- Job: supports the flange of a 35 kHz transducer inside a steel barrel, centres it and keeps it from touching the steel. One sits on each side of the flange.
- Datum: the flange face it supports.
- Flange: 33.94 mm across and 2 mm thick, with twenty 2.5 mm air holes on a 28.2 mm circle that must stay open.
- Barrel bore: 36 mm.
- Behind one ring is a ledge with a 32 mm bore, behind the other a spacer of 35.8 mm with a 31 mm bore. Both stand 2 mm from the flange face.
- Load: 2 kN clamping plus 490 N from welding.
- Warm air flows past it.
- 2,000 a year.

A soft ring would let the flange sink, and a metal one would pass the vibration on to the barrel. Phenolic laminate is hard, stays stable when warm and damps more than steel.

The ring is a shallow cup. Its floor is 2 mm thick and takes the load over the flange's rim: 2,490 N on 150 mm² is 17 MPa. The bore is 31 mm, because the air holes reach out to 30.7 mm.

A lip with a 34 mm inside diameter centres the flange. It is 0.8 mm high, so two lips take 1.6 mm of the flange's 2 mm and a gap of 0.4 mm remains. The clamping force therefore goes through the flange and never from ring to ring.

The outside is 35.94 mm, a close slide in the barrel. Turned from laminate tube, outside, cup and bore come from one chucking and run true to each other.

The part in CadQuery (millimetres):

```python
"""Flange ring. z = 0 is its back, on ledge or spacer; the flange face it supports lies at z = 2, inside the lip."""

import cadquery as cq

EDGE = 0.3
FLANGE_D = 34
BARREL_BORE = 36
CUP_PLAY, CUP_BORE, CUP_T, CUP_LIP = 0.06, 31, 2, 0.8  # two hard rings cup the flange's rim and are clamped with 2 kN


def turned(*points):
    """A turned piece, from the (diameter, z) points of its section."""
    return (
        cq.Workplane("XZ")
        .polyline([(d / 2, z) for d, z in points])
        .close()
        .revolve(360, (0, 0, 0), (0, 1, 0))
    )


d, top = BARREL_BORE - CUP_PLAY, CUP_T + CUP_LIP
cup = turned(
    (CUP_BORE, 0),
    (d - 2 * EDGE, 0),
    (d, EDGE),
    (d, top),
    (FLANGE_D + 2 * EDGE, top),
    (FLANGE_D, top - EDGE),
    (FLANGE_D, CUP_T),
    (CUP_BORE, CUP_T),
)

result = cup
```
